In a cherry pitter a punch pushes each stone down through a hole. I need the piece just below that hole that lets stones of 8 to 12 mm through and keeps them from coming back up on the punch.

Datum: the punch's axis. The piece sits in a slot 22.4 mm wide and 2.3 mm high, square to the axis, running right through a round boss. The boss leans 30° to the axis, across the slot. It is 25 mm long at the slot's middle but only about 13.5 to 16.8 mm at its two side edges, longest at the roof of one and at the floor of the other. Along the slot there is 45 mm of free room each way from the axis. The hole above is 13.5 mm across, the one below 16.5 mm and flaring.

The punch's tip is square, 5.6 mm across its flats and 7.5 mm over its corners, which point along and across the slot. It passes right through.

Users must be able to pull the piece out by hand, rinse it and put it back. Fruit acid; 60,000 a year.

The piece must bend at every stroke and be safe with food, so it is silicone sheet, 60 Shore A and 2 mm thick. One stroke of a steel-rule die cuts outline and hole.

The hole is a cross of two slots, 12 × 4 mm, in line with the tip's corners. It leaves four flaps whose rounded corners stand 6.5 mm apart. The tip clears them by 0.4 mm a side, but an 8 mm stone has to bend them, and they spring back above it.

The body is 22 mm wide. At one end a 26 mm wide head stops against the boss and gives the fingers a grip. At the other, two barbs bring the width to 24 mm and snap out beyond the slot's side edges. Head and barbs are 16.8 mm apart, which just spans those edges at their longest; with the piece lying on the slot's floor, about 0.4 mm is left. A tapered tail threads the slot first and is used to pull the barbs through.

The part in OpenSCAD (millimetres):

```openscad
// Wiper.

$fn = 96;

WIPER_W = 22;
WIPER_T = 2;
WIPER_HEAD = 30;
WIPER_TAIL = 30;
WIPER_GRIP = 8.4;
WIPER_BARB = 1;

LOBE_L = 12;
LOBE_W = 4;
LOBE_R = 1;

eps = 0.01;

// Corners [x, y, radius]: a tapered tail to pull it through the slot by, two barbs,
// and a head that stops it and is gripped to pull it out.
r = WIPER_W / 2;
half = [
    [r / 2, -WIPER_TAIL, 2],
    [r + WIPER_BARB, -WIPER_GRIP - 1.5, 1],
    [r + WIPER_BARB, -WIPER_GRIP, 0.3],
    [r, -WIPER_GRIP, 0.3],
    [r, WIPER_GRIP, 0.3],
    [r + 2 * WIPER_BARB, WIPER_GRIP, 0.5],
    [r + 2 * WIPER_BARB, WIPER_HEAD, 2]
];
corners = concat(half, [for (i = [len(half) - 1 : -1 : 0]) [-half[i][0], half[i][1], half[i][2]]]);

function xy(c) = [c[0], c[1]];
function unit(v) = v / norm(v);

// Points of the arc that rounds corner p between its neighbours a and b.
function arc(a, p, b, radius) =
    let (
        u = unit(a - p),
        v = unit(b - p),
        half_angle = acos(u * v) / 2,
        centre = p + unit(u + v) * radius / sin(half_angle),
        start = p + u * radius / tan(half_angle) - centre,
        from = atan2(start[1], start[0]),
        turn = sign(cross(v, u)) * (180 - 2 * half_angle),
        steps = ceil($fn * abs(turn) / 360)
    )
    [for (i = [0 : steps]) centre + radius * [cos(from + turn * i / steps), sin(from + turn * i / steps)]];

module rounded_polygon(corners) {
    n = len(corners);
    polygon([
        for (i = [0 : n - 1])
            each arc(xy(corners[(i + n - 1) % n]), xy(corners[i]), xy(corners[(i + 1) % n]), corners[i][2])
    ]);
}

module slot(length, width) {
    hull()
        for (side = [-1, 1])
            translate([side * (length - width) / 2, 0])
                circle(d = width);
}

module lobes() {
    // Rounds the four inner corners of the cross.
    offset(r = -LOBE_R)
        offset(delta = LOBE_R)
            union() {
                slot(LOBE_L, LOBE_W);
                rotate(90) slot(LOBE_L, LOBE_W);
            }
}

module wiper() {
    difference() {
        linear_extrude(WIPER_T)
            rounded_polygon(corners);
        translate([0, 0, -eps])
            linear_extrude(WIPER_T + 2 * eps)
                lobes();
    }
}

wiper();
```
